Background: a 3D camera that finds steel plates hangs from a boom, screwed under a small welded cage. This part is the cage's front.

Requirements, with heights from the cage's underside and widths from its centre line:
- Below, it stands on a cradle plate whose top is at 6 mm. At this place the cradle reaches at least 82 mm to either side.
- Above, it meets a top plate 128 mm wide, whose underside is at 181 mm.
- Behind it, two upright cheeks, 6 mm thick and centred 54 mm to either side, are welded to its back.
- Camera and cradle weigh about 2.5 kg. The boom starts and stops with the robot's carriage, so weight at its end should be low.
- Spatter and dust.
- One per machine, 200 a year.

With 2.5 kg to carry, weld access and weight decide the shape, not stress. I cut it by laser from 6 mm S235, the same sheet as the cheeks, so the welds join equal thicknesses.

It is a ladder 175 mm high. Three windows, each 92 mm wide, take out about half the metal. The two stiles left are 18 mm wide and lie in front of the cheeks, with at least 5 mm to spare on each side for the joint. Window corners have a 4 mm radius.

At the top the frame is 128 mm wide, flush with the top plate. Over the lower 78 mm the stiles flare in a curve by 13 mm each way, to 154 mm at the cradle. That lengthens the weld there and stays 5 mm inside the cradle's edge. The part is flat and has no threads. It is deburred, welded in and powder coated with the cage.

CAD program (FreeCAD, mm):

```python
"""Camera frame. The front of the cage: a ladder with three windows, whose stiles flare into the cradle.
Drawn lying flat: x counts from the centre line, y is the height from the cage's underside, and the back is at z = 0."""

import math

import FreeCAD as App
import Part
from FreeCAD import Vector

UP = Vector(0, 0, 1)


def both(size):
    return -size / 2, size / 2


FRAME_SHEET = 6
FRAME_HEIGHT = 187
FRAME_WIDTH = 128
FRAME_FLARE = (84, 13)
FRAME_WINDOWS = ((14, 62), (86, 128), (138, 173))
FRAME_WINDOW = 92


def block(xs, ys, zs, radius=0):
    """A rectangle with round corners, raised from the first height to the second."""
    box = Part.makeBox(xs[1] - xs[0], ys[1] - ys[0], zs[1] - zs[0], Vector(xs[0], ys[0], zs[0]))
    if radius:
        middle = sum(zs) / 2
        box = box.makeFillet(radius, [e for e in box.Edges if abs(e.CenterOfMass.z - middle) < 1e-3])
    return box


half, top, (height, spread) = FRAME_WIDTH / 2, FRAME_HEIGHT - FRAME_SHEET, FRAME_FLARE

# The flare leaves the stile straight down, so its centre is level with the stile's lower end
drop = height - FRAME_SHEET
flare_radius = (drop**2 + spread**2) / (2 * spread)
half_angle = math.asin(drop / flare_radius) / 2
mid_x = half + flare_radius * (1 - math.cos(half_angle))
mid_y = height - flare_radius * math.sin(half_angle)


def flare(s):
    return Part.Arc(
        Vector(s * half, height, 0),
        Vector(s * mid_x, mid_y, 0),
        Vector(s * (half + spread), FRAME_SHEET, 0),
    ).toShape()


outline = Part.Wire([
    Part.makeLine(Vector(-half, top, 0), Vector(half, top, 0)),
    Part.makeLine(Vector(half, top, 0), Vector(half, height, 0)),
    flare(1),
    Part.makeLine(Vector(half + spread, FRAME_SHEET, 0), Vector(-half - spread, FRAME_SHEET, 0)),
    flare(-1),
    Part.makeLine(Vector(-half, height, 0), Vector(-half, top, 0)),
])
frame = Part.Face(outline).extrude(UP * FRAME_SHEET)
for window in FRAME_WINDOWS:
    frame = frame.cut(block(both(FRAME_WINDOW), window, (0, FRAME_SHEET), radius=4))

result = frame
Part.show(result)
```
